A motor's stator has twelve teeth, each a stack of 0.5 mm steel sheets. Over the last 2.5 mm at each end, a plastic insulator must wrap the steel without standing proud of the full sheets' slot flanks. Design the sheet for those ends.

Datum: shaft axis, tooth along x. The full sheet has a bore radius of 15.5, a tooth 4.4 wide, and a yoke from x 24 to radius 27.5, filling a 30° sector. The insulator's wall is 0.85 mm with 0.05 play. At the rear the sheets must also pass a 54 mm housing bore.

Sheets hold together by 1 mm pegs, half-sheared 0.25 deep, at x 19 and 25.5, pressed into the next sheet. The ends should still carry flux. We need 4.3 million a year.

The sheet is the full tooth stepped back 0.9 mm, which is the insulator's 0.85 mm wall plus its play. The tooth becomes 2.6 mm wide and the yoke starts at x 24.9. Only the bore edge stays at 15.5 mm, so the ends still face the rotor. The shoe is left out.

The outside is 53.6 mm across, 0.2 mm a side inside the 54 mm bore. The yoke is 9.2 mm wide and stops about 2 mm short of the plane between teeth. It never touches its neighbour there, so it needs no locating rib or weld groove, and plastic can cover its corners.

It is stamped from the same 0.5 mm M400-50A as the full sheets, in a progressive die that stacks as it cuts. The pegs stand 0.02 mm larger than their holes and grip. At x 19 the 1 mm peg leaves 0.8 mm of steel on each side. Inner corners have a 0.4 mm radius.

CAD program (CadQuery, mm):

```python
"""End lamination."""

import math
import cadquery as cq

SHEET = 0.5
END_STEP = 0.9
END_YOKE_W = 9.2
END_D = 53.6
STATOR_BORE = 31
TOOTH_W, YOKE_FACE = 4.4, 24
INTERLOCK_D, INTERLOCK_H, INTERLOCK_FIT, TOOTH_INTERLOCKS = 1, 0.25, 0.02, [(19, 0), (25.5, 0)]  # half-sheared pegs

# An end sheet stands back all round except at the bore, and has no shoe.
bore, half, yoke = STATOR_BORE / 2, TOOTH_W / 2 - END_STEP, YOKE_FACE + END_STEP
outer = END_D / 2
tip_x = math.sqrt(bore**2 - half**2)
joint_x = math.sqrt(outer**2 - END_YOKE_W**2 / 4)

sheet = (
    cq.Workplane("XY")
    .moveTo(tip_x, half)
    .lineTo(yoke, half)
    .lineTo(yoke, END_YOKE_W / 2)
    .lineTo(joint_x, END_YOKE_W / 2)
    .threePointArc((outer, 0), (joint_x, -END_YOKE_W / 2))
    .lineTo(yoke, -END_YOKE_W / 2)
    .lineTo(yoke, -half)
    .lineTo(tip_x, -half)
    .threePointArc((bore, 0), (tip_x, half))
    .close()
    .extrude(SHEET)
    .edges("|Z")
    .filter(lambda e: abs(abs(e.Center().y) - half) < 0.01)
    .fillet(0.4)
)

interlocks = TOOTH_INTERLOCKS
sockets = cq.Workplane("XY").pushPoints(interlocks).circle(INTERLOCK_D / 2).extrude(INTERLOCK_H)
pegs = (
    cq.Workplane("XY", origin=(0, 0, SHEET))
    .pushPoints(interlocks)
    .circle((INTERLOCK_D + INTERLOCK_FIT) / 2)
    .extrude(INTERLOCK_H)
)

result = sheet.cut(sockets).union(pegs)
```
